This part joins a robot's drive wheel tread to its gearbox. 600 are needed a year.

Datum: the face of the gearbox's output flange, outboard positive.

- Flange: 64 mm across, with a 32 mm pilot 5 mm long and six M8 threads, 13.5 mm deep, on a 48 mm circle.
- Tread: polyurethane, 160 mm outside diameter, 40 mm wide, from −12 to +28 mm. It is moulded onto the part and must not creep round or sideways.
- Behind the flange, screw heads stand up to −8 mm, out to a radius of 51 mm. The bracket they hold has its face at −14 mm.
- A thin cover, 140 mm across, closes the outer side; it has six M4 screws on a 120 mm circle.
- Loads: 120 N m peak torque; 0.9 kN on the wheel in use, 3.2 kN if the castors lift.
- Dusty concrete floors.

The tread has to reach back past the flange, over the bracket's screw heads. So the hub is a thick disc with a rim that overhangs inward. It is turned from 6061-T6 from both sides.

The disc is 28 mm thick and starts at the flange face. The tread's mid-plane, at +8 mm, falls inside it, so most of the wheel load goes straight into the disc. The overhanging rim bears 12 of the tread's 40 mm: of 3.2 kN that is 0.96 kN, at a lever of 6 mm. If only 20 mm of the rim's length carries it, 7 mm thick under the groove, the bending stress is 35 MPa, against a yield strength of 240 MPa. The hollow behind is 12 mm deep and 129 mm across, which clears the heads by 8 mm endwise.

A 32 mm bore centres the hub on the pilot. Six M8 screws sit in counterbores under the cover. At 120 N m each takes 120/(6 × 0.024) = 830 N, which the clamped faces carry by friction.

The rim is 145 mm across and leaves 7.5 mm of tread. Two grooves, 5 mm wide and 1 mm deep, stop the tread creeping sideways, and knurling between them stops it turning.

The model, in build123d:

```python
"""Wheel hub. Its inner side lies on z = 0, and is hollowed to clear the reducer's screws. The output flange's face, the brief's
datum, is at z = 12. The rim is knurled between its grooves; the knurl isn't drawn."""

import math
from build123d import *

COVER_PCD = 120
TRACK = 610
WHEEL_W = 40
HUB_D = 145
HUB_GROOVE = (5, 1)
MOTOR_TILT = 15
BRIDGE_W = 44
HANGER_T = 10
OUTPUT_H = 24
OUTPUT_PILOT = 32
OUTPUT_PCD = 48
HANGER_Y = TRACK / 2 - BRIDGE_W / 2 - HANGER_T
CLEARANCE = {3: 3.4, 4: 4.5, 5: 5.5, 6: 6.6, 8: 9}  # ISO 273, medium


def polar(r, angle, about=(0, 0)):
    return about[0] + r * math.cos(math.radians(angle)), about[1] + r * math.sin(math.radians(angle))


def circle_of(pcd, count, start=0):
    return [Pos(*polar(pcd / 2, start + 360 * k / count)) for k in range(count)]


def each(places, pattern, z=0):
    """The pattern at every one of the places, z above it."""
    return [place * Pos(0, 0, z) * spot for place in places for spot in pattern]


def turned(*points):
    """A half section (radius, height), ready to revolve about z."""
    with BuildSketch(Plane.XZ) as section:
        Polygon(*points, align=None)
    return section.sketch


OUTPUT_PATTERN = circle_of(OUTPUT_PCD, 6)
COVER_PATTERN = circle_of(COVER_PCD, 6, MOTOR_TILT)


def hub_grooves():
    """Where each of the two grooves that key the tread begins and ends."""
    return [(z - HUB_GROOVE[0] / 2, z + HUB_GROOVE[0] / 2) for z in (WHEEL_W / 4, 3 * WHEEL_W / 4)]


rim, seat, pilot = HUB_D / 2, HANGER_Y + OUTPUT_H - (TRACK - WHEEL_W) / 2, OUTPUT_PILOT / 2
with BuildPart() as hub:
    revolve(
        turned(
            (rim - 8, 0), (rim, 0), (rim, WHEEL_W), (pilot + 1, WHEEL_W), (pilot, WHEEL_W - 1), (pilot, seat + 1),
            (pilot + 1, seat), (rim - 8, seat)
        )
    )
    for a, b in hub_grooves():
        revolve(turned((rim - HUB_GROOVE[1], a), (rim, a), (rim, b), (rim - HUB_GROOVE[1], b)), mode=Mode.SUBTRACT)
    with Locations(each([Pos()], OUTPUT_PATTERN, WHEEL_W)):
        CounterBoreHole(CLEARANCE[8] / 2, 7, 9)
    with Locations(each([Pos()], COVER_PATTERN, WHEEL_W)):
        Hole(4 / 2, 12)

result = hub.part
```
